- Roof and backbone of a small folding quadcopter. 100,000 a year.
- Datum: centre of an 85 mm ball whose skin it continues; Z up, X to the nose; mm.
- Lower body: meets it at Z 31.3. Four 1.4 tapping screws come up at X ±6, Y ±17, through seats at Z 29.4.
- Four level hinge pins, 1.5 x 16, at Z 31.3, 24.4 from the centre line, 45° off X. Arm knuckles are 9.4 wide. The pins must stay in place while the shells are closed upside down.
- Cover disc: 28.7 across, 0.95 thick, flush; four 1.6 pegs at radius 12.6, 45° off X, down to Z 37.4. A button works through its middle.
- Circuit board: 35 along X, 29 wide, 0.8 thick, centred, corners cut off 4.7 each way; top face Z 33.2, screws at X ±13.5.
- Barometer foam: top at Z 35.65, X -10.7, Y -3.9.
- Camera base: 8 square, X 19.2 to 22.8, centre Z 26, slid in from below. A foam pad on its upper edge, 3 x 5 and 2 thick, is squeezed to 1.35 against this piece, from Z 30 to 31.35.
- Load: 5 N upward on an arm, 64.6 outside its pin; the arm's shoulders stop on this piece.

The hinges decide this piece. A 5 N push at 64.6 mm puts 0.32 N·m into a pair of prongs, so I leave the prongs solid while the dome has a 1 mm wall. The shoulders press on the prongs' skin and the pin presses up into its half bore, so both forces stay in one piece. Gussets 2 mm thick tie the prongs to a ring rib under the disc's ledge.

ABS, injection moulded, suits the volume and the many bosses. The mould parts at Z 31.3, through the pins' centres, so the 1.52 mm half bores need no slides. Small forks reach 1.4 mm below that face and keep the pins from rolling away during assembly; their mouths are flared.

Bosses for board and lower body have pilots that narrow from about 1.2 to 1.05 mm. Two channels take the camera's base from below, and a post backs the barometer's foam. The disc sits in a recess with 0.15 mm round it, and its ledge is open in the middle for the button.

The model, in build123d:

```python
"""Top shell."""

import functools
import math
from build123d import *

def sin(degrees):
    return math.sin(math.radians(degrees))


def cos(degrees):
    return math.cos(math.radians(degrees))


def polar(radius, degrees):
    return radius * cos(degrees), radius * sin(degrees)


BALL_R = 42.5
NOSE_TURN = 45
HINGE_CIRCLE = 39.7  # from the ball's centre to each hinge
HINGE_FROM_TOP = 38  # degrees down the body's sphere
SEAM_Z, HINGE_R = polar(HINGE_CIRCLE, HINGE_FROM_TOP)  # the shells part at the height of the hinges
ARM_ANGLES = [90 * k - NOSE_TURN for k in range(4)]
DRAFT = 0.7
WALL = 1.0
SHORT_SCREW = 4
PILOT_D = 1.1
BOSS_D = 3.0
PIN_L = 16
PIN_SEAT_D = 1.52
HORN_Y, HORN_W, HORN_H, HORN_T = 6.5, 1.2, 1.4, 1.0  # forks under the prongs hold the pins while the shells close
KNUCKLE_W, KNUCKLE_PLAY = 9.4, 0.2
PRONG_R = 2.6
WAIST_R, PRONG_HALF = 23.1, 8.7
NOSE_X, NOSE_R, VISOR_STEP = 8, 18.8, 0.7
BLISTER_Y, BLISTER_R = 10, 14.4  # the low bulge in the left waist
NOTCH_R = 21.4
GUSSET_Y, GUSSET_T, RING_Z, RING_T = 5.95, 2.0, 35, 1.2  # gussets and the ring rib that ties them
DISC_R, DISC_T, DISC_GAP = 14.35, 0.95, 0.15
LEDGE_IN, LEDGE_OUT = 9.8, 15.5
PEG_R = 12.6
PEG_HOLE = 1.85
PEG_END = 37.4
SHELL_SCREWS = [(x, y) for x in (6, -6) for y in (17, -17)]
BOSS_Z = 29.4
CAMERA_W = 8
CAMERA_BASE = 3.6
CAMERA_X = 19.2
CAMERA_Z = 26
CAMERA_PAD_T = 2
CAMERA_PAD_SQUEEZE = 0.65
CRADLE_T = 0.9
BOARD_T = 0.8
BOARD_Z = 32.4
BOARD_SCREWS = [(13.5, 0), (-13.5, 0)]
BAROMETER = (-10.7, -3.9)
BAROMETER_H = 0.95
BAROMETER_FOAM_T = 2
BAROMETER_FOAM_Z = BOARD_Z + BOARD_T + BAROMETER_H - 0.5  # the sensor's lid presses that far into the foam


def ball(radius, centre=(0, 0, 0)):
    """A sphere whose seam and poles lie clear of the arms."""
    return Solid.make_sphere(radius).rotate(Axis.X, 90).rotate(Axis.Y, 90).translate(centre)


def drafted(sketch, z0, z1, taper=DRAFT):
    """A prism that has the sketch's size at z0 and narrows toward z1."""
    with BuildPart() as prism:
        for face in sketch.faces():
            flat = face if face.normal_at().Z > 0 else -face
            extrude(flat.translate((0, 0, z0)) if z1 > z0 else -flat.translate((0, 0, z0)), amount=abs(z1 - z0), taper=taper)
    return prism.part


def block(x0, x1, y0, y1, z0, z1, taper=DRAFT):
    """A rib or pocket that narrows from z0 toward z1."""
    with BuildSketch() as plan:
        with Locations(((x0 + x1) / 2, (y0 + y1) / 2)):
            Rectangle(abs(x1 - x0), abs(y1 - y0))
    return drafted(plan.sketch, z0, z1, taper)


def post(at, d, z0, z1, taper=DRAFT):
    """A boss or core pin of diameter d at z1 that thickens toward z0."""
    root = d / 2 + abs(z1 - z0) * sin(taper) / cos(taper)
    plane = Plane((*at, z0), z_dir=(0, 0, z1 - z0))
    return Solid.make_cone(root, d / 2, abs(z1 - z0), plane) if taper else Solid.make_cylinder(d / 2, abs(z1 - z0), plane)


def at_arms(shape):
    """A feature of the body, drawn along +X, at each of the four arms."""
    return [shape.rotate(Axis.Z, angle) for angle in ARM_ANGLES]


def pocket(at, size, grow, z0, z1, taper=DRAFT):
    """A block round a rectangle of that size, wider by grow on each side at z0."""
    return block(at[0] - size[0] / 2 - grow, at[0] + size[0] / 2 + grow, at[1] - size[1] / 2 - grow, at[1] + size[1] / 2 + grow, z0, z1, taper)


def across(points, width):
    """A profile in the XZ plane, width thick."""
    with BuildPart() as prism:
        with BuildSketch(Plane.XZ):
            with BuildLine():
                Polyline(*points, close=True)
            make_face()
        extrude(amount=width / 2, both=True)
    return prism.part


def hinge_rod(x, z, d, length):
    return Solid.make_cylinder(d / 2, length, Plane((x, -length / 2, z), z_dir=(0, 1, 0)))


def body_plan(inset=0.0):
    """Four hollow waists between four blunt points."""
    tip = Vector(HINGE_R + PRONG_R, PRONG_HALF).rotate(Axis.Z, -NOSE_TURN)
    rise = tip.X - WAIST_R
    waist = (tip.Y**2 + rise**2) / (2 * rise)
    with BuildSketch() as plan:
        side = 2 * (HINGE_R + PRONG_R - inset)
        Rectangle(side, side, rotation=NOSE_TURN)
        with PolarLocations(WAIST_R + waist, 4):
            Circle(waist + inset, mode=Mode.SUBTRACT)
    return plan.sketch


def dome(inset):
    """The top shell's outside, or a surface that far inside it."""
    with BuildPart() as cap:
        add(ball(BALL_R - inset))
        add(drafted(body_plan(inset), SEAM_Z, BALL_R + 1), mode=Mode.INTERSECT)
    with BuildPart() as visor:
        add(post((NOSE_X, 0), 2 * (NOSE_R - inset), SEAM_Z, BALL_R, 0))
        add(post((0, BLISTER_Y), 2 * (BLISTER_R - inset), SEAM_Z, BALL_R, 0))
        add(ball(BALL_R - VISOR_STEP - inset), mode=Mode.INTERSECT)
    return cap.part + visor.part


def spherical_ring(outer, inner, r0, r1):
    """Between two spheres, from r0 to r1 off the centre line."""
    with BuildPart() as ring:
        add(ball(outer))
        add(ball(inner), mode=Mode.SUBTRACT)
        add(post((0, 0), 2 * r1, SEAM_Z, BALL_R + 3, 0), mode=Mode.INTERSECT)
        if r0:
            add(post((0, 0), 2 * r0, SEAM_Z, BALL_R + 3, 0), mode=Mode.SUBTRACT)
    return ring.part


def shell_room():
    """The top shell's hollow: the prongs stay solid."""
    with BuildPart() as room:
        add(dome(WALL))
        for side in (1, -1):
            add(at_arms(block(NOTCH_R + 0.6, 32, side * (KNUCKLE_W / 2 - 0.5), side * 13, SEAM_Z - 1, BALL_R, -DRAFT)), mode=Mode.SUBTRACT)
    return room.part


def hinge_notch():
    gap = KNUCKLE_W / 2 + KNUCKLE_PLAY
    return block(NOTCH_R, 32, -gap, gap, SEAM_Z, BALL_R, -DRAFT)


def prong_rounding():
    with BuildPart() as corner:
        x, z = polar(6, 90 - HINGE_FROM_TOP)
        add(across([(HINGE_R, SEAM_Z), (HINGE_R + 6, SEAM_Z), (HINGE_R + x, SEAM_Z + z)], 24))
        add(hinge_rod(HINGE_R, SEAM_Z, 2 * PRONG_R - 0.1, 30), mode=Mode.SUBTRACT)
    return corner.part


def peg_places():
    return [polar(PEG_R, angle) for angle in ARM_ANGLES]


def prong_gusset(side):
    """Ties a prong to the ring rib, clear of the board's corner."""
    foot, knee, top = NOTCH_R - 0.9, BOARD_Z + BOARD_T + 0.3, BALL_R - 2
    with BuildPart() as gusset:
        add(across([(HINGE_R - 1, SEAM_Z), (foot, SEAM_Z), (foot - 0.8, knee), (foot - 4, RING_Z), (LEDGE_IN, RING_Z), (LEDGE_IN, top), (HINGE_R - 1, top)], 4 * GUSSET_Y))
        add(post((0, 0), 2 * LEDGE_OUT - RING_T, BALL_R, SEAM_Z, 0), mode=Mode.SUBTRACT)
        add(block(0, HINGE_R, side * (GUSSET_Y - GUSSET_T / 2), side * (GUSSET_Y + GUSSET_T / 2), top, SEAM_Z, 0.5), mode=Mode.INTERSECT)
    return gusset.part


def camera_cradle(side):
    """A channel that takes one edge of the camera's base from below."""
    x0, x1, y = CAMERA_X - 0.1, CAMERA_X + CAMERA_BASE + 0.1, CAMERA_W / 2 + 0.1
    with BuildPart() as cradle:
        add(block(x0 - CRADLE_T - 0.1, x1 + CRADLE_T + 0.1, side * (y - 1), side * (y + CRADLE_T + 0.1), 37, CAMERA_Z, 0.5))
        add(block(x0, x1, 0, side * y, CAMERA_Z, BALL_R, 0.5), mode=Mode.SUBTRACT)
        add(block(x0 - 0.3, x1 + 0.3, 0, side * (y + 0.3), CAMERA_Z, CAMERA_Z + 0.6, 30), mode=Mode.SUBTRACT)
    return cradle.part


def pin_horns(play=0.0):
    """Under each prong of a hinge, a block for the pin's fork."""
    return [block(HINGE_R - PIN_SEAT_D / 2 - HORN_T - play, HINGE_R + PRONG_R - 0.1 + 2 * play, side * (HORN_Y - play), side * (HORN_Y + HORN_W + play), SEAM_Z, SEAM_Z - HORN_H - play, 2)
            for side in (1, -1)]


def pin_slot():
    half, low = PIN_SEAT_D / 2, SEAM_Z - HORN_H
    side = [(half, SEAM_Z), (half, low + 0.4), (half + 0.25, low)]
    return across([(HINGE_R + x, z) for x, z in side] + [(HINGE_R - x, z) for x, z in side[::-1]], PIN_L + 0.4)


def upper_fittings():
    """The disc's ledge, and the ring rib, bosses and gussets that hang from the dome."""
    with BuildPart() as fittings:
        add(post((0, 0), 2 * LEDGE_OUT, BALL_R, RING_Z, 1))
        add(ball(BALL_R - DISC_T - WALL - 0.05) & post((0, 0), 2 * (LEDGE_OUT - RING_T - 0.1), RING_Z - 1, BALL_R), mode=Mode.SUBTRACT)
        add([post(at, PEG_HOLE + 2 * WALL, BALL_R, PEG_END - 0.3) for at in peg_places()])
        add([post(at, BOSS_D + 0.1, BALL_R, BOARD_Z + BOARD_T) for at in BOARD_SCREWS])
        add([post(at, BOSS_D + 0.1, BALL_R, BOSS_Z) for at in SHELL_SCREWS])
        add(post(BAROMETER, BOSS_D - 0.2, BALL_R, BAROMETER_FOAM_Z + BAROMETER_FOAM_T))  # carries the barometer's foam
        add([camera_cradle(side) for side in (1, -1)])
        add(pocket((CAMERA_X + CAMERA_BASE / 2, 0), (1.3, CAMERA_W + 1), 0, BALL_R, CAMERA_Z + CAMERA_W / 2 + CAMERA_PAD_T - CAMERA_PAD_SQUEEZE))  # carries the camera's pad
        add([rib for side in (1, -1) for rib in at_arms(prong_gusset(side))])
        add(ball(BALL_R - WALL / 2), mode=Mode.INTERSECT)
    return fittings.part


@functools.cache
def make_top_shell():
    seat = BALL_R - DISC_T - 0.02
    with BuildPart() as shell:
        add(dome(0))
        add(shell_room(), mode=Mode.SUBTRACT)
        add(upper_fittings())
        add(spherical_ring(BALL_R + 2, seat, 0, DISC_R + DISC_GAP), mode=Mode.SUBTRACT)
        add(post((0, 0), 2 * LEDGE_IN, SEAM_Z, BALL_R, 0), mode=Mode.SUBTRACT)
        add([post(at, PEG_HOLE, SEAM_Z, BALL_R, 0) for at in peg_places()], mode=Mode.SUBTRACT)
        add([post(at, PILOT_D - 0.05, SEAM_Z, BOARD_Z + SHORT_SCREW + 2, 0.6) for at in BOARD_SCREWS], mode=Mode.SUBTRACT)
        add([post(at, PILOT_D - 0.05, BOSS_Z, BOSS_Z + 6.5, 0.6) for at in SHELL_SCREWS], mode=Mode.SUBTRACT)
        add(at_arms(hinge_notch()), mode=Mode.SUBTRACT)
        add(at_arms(prong_rounding()), mode=Mode.SUBTRACT)
        add([horn for one in pin_horns() for horn in at_arms(one)])
        add(at_arms(hinge_rod(HINGE_R, SEAM_Z, PIN_SEAT_D, PIN_L + 0.4)), mode=Mode.SUBTRACT)
        add(at_arms(pin_slot()), mode=Mode.SUBTRACT)
    return shell.part


result = make_top_shell()
```
